Fitters take the battery of a walking robot out through the front of its trunk, so this front cover must come off quickly. It also holds the loudspeaker. Thirty are needed a year, for indoor use with the odd knock.

Heights are from a row of three screw bosses at the cover's foot, one in the middle and one 61 mm to each side; their faces lie 2.5 mm behind the trunk's surface, and each has a 2.2 mm hole for a 2.9 mm tapping screw. That surface is upright as far as 233 mm, then slopes back at about 45° to the flat top at 273 mm. The side covers leave an opening 236.6 mm wide that starts 7.3 mm below the row. Its lower corners have a radius of 20 mm. Its sides are upright to 225 mm, turn there with a radius of 14 mm and slant in to a width of 100.6 mm at 266 mm; across the flat top it reaches back to 55.3 mm behind the front. At 259 mm a level metal plate has two M3 threads, 31 mm to each side and 46 mm behind the front. The loudspeaker, 70 by 28 mm with M3 threads at 62 by 21 mm, belongs on the slope at 251 mm.

Quick removal means few screws: three tapping screws at the foot and two M3 from above. All five can be reached from outside.

The cover is an ASA print with a 2.5 mm wall, filled and painted; thirty a year would not carry a mould. It follows the trunk's surface, upright and then sloping, and is 236 mm wide, narrowing with the opening to 100 mm at the top. This leaves a seam of 0.3 mm to the side covers. Set in by 0.3 mm sideways alone, the two slanting edges would have a seam of only 0.15 mm, where print errors and paint can make the cover bind. So they also lie 0.17 mm lower, which brings the seam to 0.3 mm there too. The wall's thickness equals the set-back of the foot's bosses, so it lies flush there.

At the top, two round posts 10 mm thick reach down to the metal plate. The upper screws clamp through them, so the thin roof isn't bent. Their heads bear 2 mm below the surface.

On the slope, a field of 2.2 mm holes lets the sound out, with four screw holes for the loudspeaker round it. Two more 2 mm holes lie beside them.

CAD program (build123d, mm):

```python
"""Chest panel. The origin is on the floor under the trunk's middle, z up; the front faces -x, and the row of bosses at the foot is at z = 935."""

import math
from functools import cache
from build123d import *

CLEAR = {2: 2.4, 2.5: 2.9, 3: 3.4, 4: 4.5, 5: 5.5, 6: 6.6, 8: 9}
CAP_HEAD = {2: 3.8, 2.5: 4.5, 3: 5.5, 4: 7, 5: 8.5, 6: 10}  # ISO 4762
PELVIS_X = 72
PELVIS_Y = 57
TORSO_X, TORSO_Y, TORSO_BOTTOM, TORSO_TOP, TORSO_CORNER = 97, 138, 853.5, 1208, 24
TORSO_SIDE = [(PELVIS_X, TORSO_BOTTOM), (TORSO_X, 922), (TORSO_X, 1168), (58, TORSO_TOP)]  # half depth, z
TORSO_FRONT = [(PELVIS_Y, TORSO_BOTTOM), (TORSO_Y, 940), (TORSO_Y, 1166), (70, TORSO_TOP)]  # half width, z
SKIN = 2.5
PANEL_Y = 118
BRIDGE_TOP = 1194
CUT, KEEP = Mode.SUBTRACT, Mode.INTERSECT
X, Y, Z = Vector(1, 0, 0), Vector(0, 1, 0), Vector(0, 0, 1)
WAYS = {"x": X, "y": Y, "z": Z}
SIDES = {1: "right", -1: "left"}


def corners_of(w, h, u=0, v=0):
    return [(u + a * w / 2, v + b * h / 2) for a, b in ((1, 1), (-1, 1), (-1, -1), (1, -1))]


def level(axis, at):
    """The sketch plane across an axis. Its coordinates are (y, z), (x, z) or (x, y)."""
    return {"x": Plane.YZ.offset(at), "y": Plane.XZ.offset(-at), "z": Plane.XY.offset(at)}[axis]


def outline(corners, chamfer=False):
    """A face through (u, v) corners; a third number is the corner's radius, or its chamfer."""
    spots, ends = [Vector(*c[:2]) for c in corners], []
    for k, c in enumerate(corners):
        p, size = spots[k], c[2] if len(c) > 2 else 0
        a, b = (spots[k - 1] - p).normalized(), (spots[(k + 1) % len(spots)] - p).normalized()
        half = math.radians(a.get_angle(b)) / 2
        back = size if chamfer or not size else size / math.tan(half)
        crown = p + (a + b).normalized() * (size / math.sin(half) - size) if size and not chamfer else None
        ends.append((p + a * back, crown, p + b * back))
    edges = []
    for (start, crown, end), following in zip(ends, ends[1:] + ends[:1]):
        if (end - start).length > 1e-6:
            edges.append(Edge.make_three_point_arc(start, crown, end) if crown is not None else Edge.make_line(start, end))
        if (following[0] - end).length > 1e-6:
            edges.append(Edge.make_line(end, following[0]))
    return Face(Wire(edges))


def disc(d, u=0, v=0):
    return Pos(u, v) * Face(Wire.make_circle(d / 2))


def pad(w, h, r=0, u=0, v=0):
    return outline([(*c, r) for c in corners_of(w, h, u, v)])


def prism(faces, axis, start, end, mode=Mode.ADD):
    """Extrudes a sketch, or a list of them, along an axis from one level to another."""
    faces = faces if isinstance(faces, list) else [faces]
    extrude([level(axis, min(start, end)) * f for f in faces], amount=abs(end - start), dir=WAYS[axis], mode=mode)


def seat(at, out, across=None):
    """A place on a face, its z pointing out of the work: holes and their screws share it."""
    return Location(Plane(at, x_dir=across, z_dir=out))


def seats(points, axis, at, way=1):
    return [seat(level(axis, at).from_local_coords(p), WAYS[axis] * way) for p in points]


def sink(places, profile):
    tool = Solid.revolve(Plane.XZ * outline([(0, profile[0][1]), *((d / 2, z) for d, z in profile), (0, profile[-1][1])]), 360, Axis.Z)
    add([p * tool for p in places], mode=CUT)


def holes(places, d, depth, above=0):
    sink(places, [(d, above), (d, -depth)])


def counterbored(places, size, depth, above, d=None):
    """The places are where the heads bear."""
    sink(places, [(d or CAP_HEAD[size] + 1, above), (d or CAP_HEAD[size] + 1, 0), (CLEAR[size], 0), (CLEAR[size], -depth)])


def grille(w, h, pitch, round_field=False):
    """Staggered hole centres in a field."""
    rise = pitch * math.sqrt(3) / 2
    spots = [((i + j % 2 / 2) * pitch, j * rise) for i in range(-20, 21) for j in range(-20, 21)]
    return [(u, v) for u, v in spots if (math.hypot(u, v) <= w / 2 if round_field else abs(u) <= w / 2 and abs(v) <= h / 2)]


def eased(rows, z, blend=8):
    """The half size at a height, along a polyline whose corners are eased over +-blend."""
    slopes = [(b[0] - a[0]) / (b[1] - a[1]) for a, b in zip(rows, rows[1:])]
    ramp = lambda t: 0 if t < -blend else t if t > blend else (t + blend) ** 2 / (4 * blend)
    return rows[0][0] + slopes[0] * (z - rows[0][1]) + sum((q - p) * ramp(z - row[1]) for p, q, row in zip(slopes, slopes[1:], rows[1:]))


def torso_section(z, inset):
    sizes = [eased(rows, z) - inset * math.hypot(1, eased(rows, z + 0.5) - eased(rows, z - 0.5)) for rows in (TORSO_SIDE, TORSO_FRONT)]
    return pad(2 * sizes[0], 2 * sizes[1], TORSO_CORNER - inset - max(0, 914 - z, 4 * (z - 1176) / 3) / 6)


@cache
def torso_skin(inset=0):
    section = lambda z: Pos(0, 0, z) * torso_section(z, inset).outer_wire()
    zones = [(TORSO_BOTTOM - bool(inset), 914), (914, 921, 928, 934, 941, 948), (948, 1158), (1158, 1162, 1167, 1172, 1176), (1176, TORSO_TOP - inset)]
    with BuildPart() as skin:
        add([Solid.make_loft([section(z) for z in zone], ruled=len(zone) == 2) for zone in zones])
    return skin.part


def on_slope(rows, k, z, way, across=0):
    """A place on the k-th slope of the front or back (TORSO_SIDE) or of a side (TORSO_FRONT); its x is level and its y runs uphill."""
    (a, za), (b, zb) = rows[k], rows[k + 1]
    out = X * way if rows is TORSO_SIDE else Y * way
    return seat(out * eased(rows, z) + Z * z + Z.cross(out) * across, out * (zb - za) - Z * (b - a), Z.cross(out))


def spots(at, points, depth=0):
    return [at * Pos(u, v, -depth) for u, v in points]


def panel_outline(way, grow=0):
    """Seen along x. Only the back's panel (way 1) has a notch in its lower edge."""
    tongue = [(52 - grow, 936 - grow, 2), (52 - grow, 928 - grow, 2)] if way > 0 else []
    drop = 0 if grow else 0.17  # the panel's slanting edges lie lower than the opening's, for a seam of 0.3 square to them
    half = [*tongue, (PANEL_Y + grow, 928 - grow, 20), (PANEL_Y + grow, 1160 - drop, 14), (50 + grow, 1201 - drop, 0), (50 + grow, 1220, 0)]
    return outline(half + [(-y, z, r) for y, z, r in half[::-1]])


PANEL_X = 42
HEM_SEATS = {-1: seats([(y, 935) for y in (-61, 0, 61)], "x", -TORSO_X, -1), 1: seats([(y, 935) for y in (-60, 60)], "x", TORSO_X)}
CREST_SEATS = {way: seats([(way * 51, y) for y in (-31, 31)], "z", TORSO_TOP - 2) for way in (1, -1)}
SPEAKER, SPEAKER_POINTS = on_slope(TORSO_SIDE, 2, 1186, -1), corners_of(62, 21)


def shell():
    add(torso_skin())
    add(torso_skin(SKIN), mode=CUT)


def panel(way):
    """The front (way -1) or the back of the shell, with the posts that stand on the metal plate."""
    shell()
    prism(panel_outline(way), "x", way * PANEL_X, way * 110, KEEP)
    prism([disc(10, p.position.X, p.position.Y) for p in CREST_SEATS[way]], "z", BRIDGE_TOP, TORSO_TOP - 1)
    counterbored(CREST_SEATS[way], 3, 13, 3)


with BuildPart() as piece:
    panel(-1)
    holes(HEM_SEATS[-1], 3.2, 4, 1)
    holes(spots(SPEAKER, grille(42, 20, 4.4)), 2.2, 4, 1)
    holes(spots(SPEAKER, SPEAKER_POINTS), CLEAR[3], 4, 1)
    holes([on_slope(TORSO_SIDE, 2, 1189, -1, 49 * side) for side in SIDES], 2, 4, 1)

result = piece.part
```
